- Middle layer of a small bending piezo disc that shakes a rod along its axis at about 50 kHz.
- A silvered ceramic, 6.5 mm in diameter and 0.2 mm thick, is bonded centrally on each face. The rod is bonded to the back of one ceramic.
- The two ceramics work in series, so current must pass from one to the other through this piece. Pulses are 30 V either side of ground.
- The outer edge of the disc is unsupported and serves as the counter-mass to the rod.
- Measured from the rod's axis, the nearest neighbours are a moving table at 3.8 mm and a circuit board at 4 mm.
- Indoors, 0 to 50 °C; 600 a year.

The piece has to conduct, spring without fatigue and take epoxy on both faces. Phosphor bronze does all three, and a plain disc can be laser-cut from strip without a tool. Tumbling takes off the burr, which would otherwise keep the rim from seating true in the bonding jig.

The diameter is 7 mm. That leaves a bare rim 0.25 mm wide round the ceramics, by which a jig can centre the shim while both sides are bonded. It also stays 0.3 mm clear of the table.

At 0.3 mm thick, the shim puts the middle of each ceramic 0.25 mm from the bending plane, so their opposed stretching bows the disc. It weighs 38.5 × 0.3 × 0.0088 = 0.10 g, which adds to the counter-mass. There are no holes or tabs, because the leads go to the ceramics.

The model, in CadQuery:

```python
"""Disc shim."""

import cadquery as cq

SHIM_D, SHIM_T = 7, 0.3

result = cq.Workplane("XY").circle(SHIM_D / 2).extrude(SHIM_T)
```
